Design the tread for a cleaning robot's drive wheel. It must pull on tiles, wood and short carpet, and help the wheel over door sills, without marking the floor.

Datum: the wheel's axis and the flange face of its hub, z = 0.

- Hub rim: 60 mm diameter at z 1.5, tapering to 59.6 mm at z 18
- Hub flange: 63 mm diameter, z 0 to 1.5
- The axle runs 35 mm above the floor
- Room in the wheel well: radius 36.7 mm, z −2 to 19
- Load up to 22 N; torque up to 0.6 N m in either direction; 0.3 m/s
- Wet floors, grit and hair
- The wheel must roll without thumping on hard floors
- 60,000 a year, two per robot

A peak of 0.6 N m at a 35 mm radius means 17 N of pull under a 22 N load. Plain friction on a wet floor cannot be relied on for that, so the tread has lugs that can also hook over a sill's edge.

There are two rows of 20 lugs, 1.8 mm high and 6.8 mm wide, with gaps of about 4 mm. The rows are offset by 9°, half a pitch. A lug of one row then stands where the other has its gap, and the wheel rolls evenly.

The band under the lugs is about 4 mm thick. Its 58.5 mm bore is stretched 2.6% over the 60 mm rim and grips by itself, with the flange to locate it.

Moulded TPE gives the grip and the stretch. The mould parts between the two rows, so each half draws its own lugs straight out.

CAD program (FreeCAD, mm):

```python
"""Tyre."""

import math
import FreeCAD as App
import Part
from FreeCAD import Vector

WHEEL_D = 70
WHEEL_W = 18
RIM_D = 60
TREAD_Z = 9.75


def ring(outer, inner, z0, z1):
    base = Vector(0, 0, z0)
    return Part.makeCylinder(outer / 2, z1 - z0, base).cut(Part.makeCylinder(inner / 2, z1 - z0, base))


def lug(x0, r, w, z0, z1):
    """A lug on +x, w wide, from x0 out to the radius r."""
    y = w / 2
    x1 = math.sqrt(r**2 - y**2)
    a, b = Vector(x0, -y, z0), Vector(x1, -y, z0)
    c, d = Vector(x1, y, z0), Vector(x0, y, z0)
    wire = Part.Wire([
        Part.LineSegment(a, b).toShape(),
        Part.Arc(b, Vector(r, 0, z0), c).toShape(),
        Part.LineSegment(c, d).toShape(),
        Part.LineSegment(d, a).toShape(),
    ])
    return Part.Face(wire).extrude(Vector(0, 0, z1 - z0))


r, lugs = WHEEL_D / 2, 20
tyre = ring(WHEEL_D - 3.6, RIM_D - 1.5, 1.5, WHEEL_W)
tread = []
for z0, z1, first in ((1.5, TREAD_Z, 0), (TREAD_Z, WHEEL_W, 9)):
    shape = lug(r - 3, r, 6.8, z0, z1)
    tread += [shape.rotated(Vector(0, 0, 0), Vector(0, 0, 1), first + k * 360 / lugs) for k in range(lugs)]

result = tyre.multiFuse(tread).removeSplitter()
Part.show(result)
```
